- Floor of a satellite's boom head: it joins two heavy blocks, and is clamped on a pedestal until the head is released in orbit.
- Datum: pedestal axis, at the plate's underside.
- The pedestal's flat top is 138 mm across.
- Two M6 release studs, with 10 mm of thread, screw in from below at radius 43, 135° and 315°, and pull with 4 kN each.
- Two guide pins hang below at radius 51, 45° and 225°. Their press-fit shanks are 10.04 mm across and 11.5 mm long.
- A 24 mm boom tube slides through at (48, 0) and must not be touched.
- The blocks stand on top, each 110 mm along x and 35 mm along y, centred at (7, ±70.5). Each has M6 threads 12 mm deep at x -23 and 37. With what it carries, each half weighs about 4.5 kg.
- Launch load 6 g. Two plates a year.

The underside must lie flat on the pedestal, so nothing may stand out of it except the guide pins and the release studs. That sets the thickness. In 12 mm the block screws' heads sink 6.5 mm and still bear on 5.5 mm, and the release studs find their full 10 mm of thread.

I mill it from 6061-T6 plate. It measures 132 x 182 mm, centred at x 7 like the blocks, and reaches 11 mm past their ends and 3 mm past their outer sides. The blocks' weight acts just outside the pedestal's rim, so the plate hardly bends.

The guide pin seats are reamed to 10 mm for the press fit, because the pins must enter the pedestal together. The tube gets a 27 mm hole, with 1.5 mm of air all round.

CAD program (OpenSCAD, mm):

```openscad
// Head plate.

$fn = 96;

BOOM_X = 48;
BOOM_D = 24;
HEAD_X = 7;
HEAD_PLATE = 12;
GUIDE_CIRCLE = 51;
GUIDE_ANGLES = [45, 225];
GUIDE_SHANK = 10;
BOOM_LOCK_D = 6;  // each clamps with 4 kN
BOOM_LOCK_CIRCLE = 43;
BOOM_LOCK_ANGLES = [135, 315];
CHEEK_IN = 48;
CHEEK = 5;
CHEEK_OUT = CHEEK_IN + CHEEK;
WEIGHT_LENGTH = 110;
WEIGHT_THICK = 35;
WEIGHT_Y = CHEEK_OUT + WEIGHT_THICK / 2;
WEIGHT_SCREW_X = 30;
WEIGHT_SCREW = 6;
WEIGHT_SCREW_HOLE = 6.6;
WEIGHT_SCREW_HEAD = 10;
eps = 0.01;

function polar(radius, angle) = [radius * cos(angle), radius * sin(angle)];

GUIDES = [for (a = GUIDE_ANGLES) polar(GUIDE_CIRCLE, a)];
BOOM_LOCKS = [for (a = BOOM_LOCK_ANGLES) polar(BOOM_LOCK_CIRCLE, a)];
WEIGHT_SCREWS = [for (x = [-1, 1], y = [-1, 1]) [HEAD_X + x * WEIGHT_SCREW_X, y * WEIGHT_Y]];

// Holes up from the underside
module holes(points, d, depth) {
    for (p = points)
        translate([p[0], p[1], -eps])
            cylinder(d = d, h = depth + eps);
}

module through_holes(points, d) {
    holes(points, d, HEAD_PLATE + eps);
}

module counterbored(points, d, hole, head) {
    through_holes(points, hole);
    holes(points, ceil(head + 0.5), d + 0.5);
}

module slab(width, height, thick, radius) {
    linear_extrude(thick)
        offset(r = radius)
            square([width - 2 * radius, height - 2 * radius], center = true);
}

difference() {
    translate([HEAD_X, 0, 0])
        slab(WEIGHT_LENGTH + 22, 2 * (CHEEK_OUT + WEIGHT_THICK) + 6, HEAD_PLATE, 5);
    through_holes([[BOOM_X, 0]], BOOM_D + 3);
    through_holes(GUIDES, GUIDE_SHANK);
    through_holes(BOOM_LOCKS, BOOM_LOCK_D);
    counterbored(WEIGHT_SCREWS, WEIGHT_SCREW, WEIGHT_SCREW_HOLE, WEIGHT_SCREW_HEAD);
}
```
